We need the piece that ties a steering gearbox to a car's frame rail. Take the left frame hole as the datum. The other two holes are 103 mm right and 7.5 mm up, and 98.5 mm right and 70 mm up. All take M12 bolts, with heads and 24 mm washers on the gearbox's side.

The gearbox's ductile-iron neck stands against the front face, centred 51.5 mm to the right. Its flat seat is 48 mm wide at the waist, 54.5 mm below it and 53 mm above it, and runs from 8 mm below the datum to 80 mm above. The joint to the neck must be permanent and is made along its two flanks.

Steering puts 840 N m on the neck about a vertical axis, in both directions. The place is open to splash and salt. Yearly need: 3,000, with other hole patterns to follow.

Because hole patterns will change, the plate is a flat laser-cut blank with no tooling of its own. S355 welds readily and is stiff enough at 12 mm. The neck's ductile iron does not weld readily: it must be preheated, welded with nickel-iron filler and cooled slowly, or it cracks beside the weld.

The left bolt takes the turning load alone: 840 N m over 98.5 mm is 8.5 kN. It acts 27.5 mm from the neck's flank, where the plate is about 48 mm high. That gives 8,500 × 27.5 / (48 × 12² / 6) = 200 MPa, against a yield of 355.

The outline follows the three holes with a 13 mm margin and round corners, and its lower edge steps up between the two lower holes. It leaves flat ground beside both flanks for a weld fillet, 10 mm at the waist and about 7 mm where the neck is wider, except at the top end of the left one, where the edge slopes in. The nearest hole's centre is still 13 mm from the fillet's edge, so a 12 mm washer radius fits. A full 10 mm fillet beside that hole would leave only 10.5 mm and foul the washer. The holes are 13 mm, a close clearance on M12.

The part in FreeCAD (millimetres):

```python
"""Mounting plate.

The origin is on the neck's centre line, 80 mm below the left frame hole.
x is to the right, y up; the front face, toward the gearbox, is at z = 12.
"""

import FreeCAD as App
import Part
from FreeCAD import Vector

PLATE_T = 12
PLATE_EDGE = 13
PLATE_HOLE = 13
PLATE_STEP = 10
PLATE_HOLES = [(-51.5, 80), (51.5, 87.5), (47, 150)]

left, low, high = PLATE_HOLES

points = [left, (-PLATE_STEP, left[1]), (PLATE_STEP, low[1]), low, high, left]
outline = Part.Face(Part.makePolygon([Vector(x, y, 0) for x, y in points]))
plate = outline.makeOffset2D(PLATE_EDGE).extrude(Vector(0, 0, PLATE_T))
for x, y in PLATE_HOLES:
    plate = plate.cut(Part.makeCylinder(PLATE_HOLE / 2, PLATE_T, Vector(x, y, 0)))

result = plate
Part.show(result)
```
